Design the part that holds a rubber-like buffer at one end of a vertical axis.

- **Mounting:** the front face of a 19 mm steel carriage plate. This face is the datum.
- **Buffer:** 50 mm in diameter and 50 mm long, with an M8 stud 16 mm long. Its axis is vertical, 35 mm in front of the datum.
- **Load:** a lug on the moving ram pushes the buffer along its axis with up to 15 kN. This happens rarely, after a control failure.
- **Room:** a rack's teeth pass 31 mm to one side of the buffer's axis. A cover closes the space 185 mm in front of the plate.
- **Quantity:** 120 a year.
- The part must not shift after a hit, since the end of travel depends on it.

The buffer pushes 35 mm away from the plate, so the block is both sheared and tipped. I separate the two jobs.

A 12 mm pin through block and plate takes the shear and keeps the position. Two M10 screws resist the tipping. They sit toward the buffer, 44 mm from the edge that the block tips about: 15 kN x 35 / 44 = 12 kN, or 6 kN each.

The body is a plain S235 block, 50 x 60 x 60 mm, sawn from bar. Its 50 mm width matches the buffer and leaves 6 mm to the rack's teeth. Counterbores 15 mm deep sink the screw heads and let 60 mm screws reach 15 mm into the plate.

The M8 thread for the buffer is 18 mm deep. It runs between the two screw holes and below their counterbores. The block is blackened.

CAD program (CadQuery, mm):

```python
"""Lift stop. Drawn lying down: z = 0 is the carriage plate's front face, z points away from it, and the buffer's vertical axis runs along y, from the +y end."""

import cadquery as cq

STOP = (50, 60, 60)
STOP_OUT = 35
STOP_SCREWS, STOP_SINK, STOP_PIN = [(-13, 14), (13, 14)], 15, (0, -15)
CLEAR = {4: 4.5, 5: 5.5, 6: 6.6, 8: 9, 10: 11, 12: 13.5, 16: 17.5}
PITCH = {4: 0.7, 5: 0.8, 6: 1, 8: 1.25, 10: 1.5, 12: 1.75}


def blind_taps(body, face, origin, points, d, depth, pitch=None):
    """Tapped holes with their core holes three pitches deeper."""
    pitch = pitch or PITCH[d]
    return (
        body.faces(face).workplane(origin=origin)
        .pushPoints(points).hole(d, depth)
        .faces(face).workplane(origin=origin)
        .pushPoints(points).hole(round(d - pitch, 1), depth + 3 * pitch)
    )


def stop_block(size, screws, sink, pin):
    """Held down by sunk M10 screws; a 12 mm pin takes the shear."""
    return (
        cq.Workplane("XY")
        .box(*size, centered=(True, True, False))
        .faces(">Z").workplane(origin=(0, 0, size[2]))
        .pushPoints(screws).cboreHole(CLEAR[10], 18, sink)
        .faces(">Z").workplane(origin=(0, 0, size[2]))
        .pushPoints([pin]).hole(12)
    )


part = stop_block(STOP, STOP_SCREWS, STOP_SINK, STOP_PIN)
result = blind_taps(part, ">Y", (0, STOP[1] / 2, STOP_OUT), [(0, 0)], 8, 18)
```
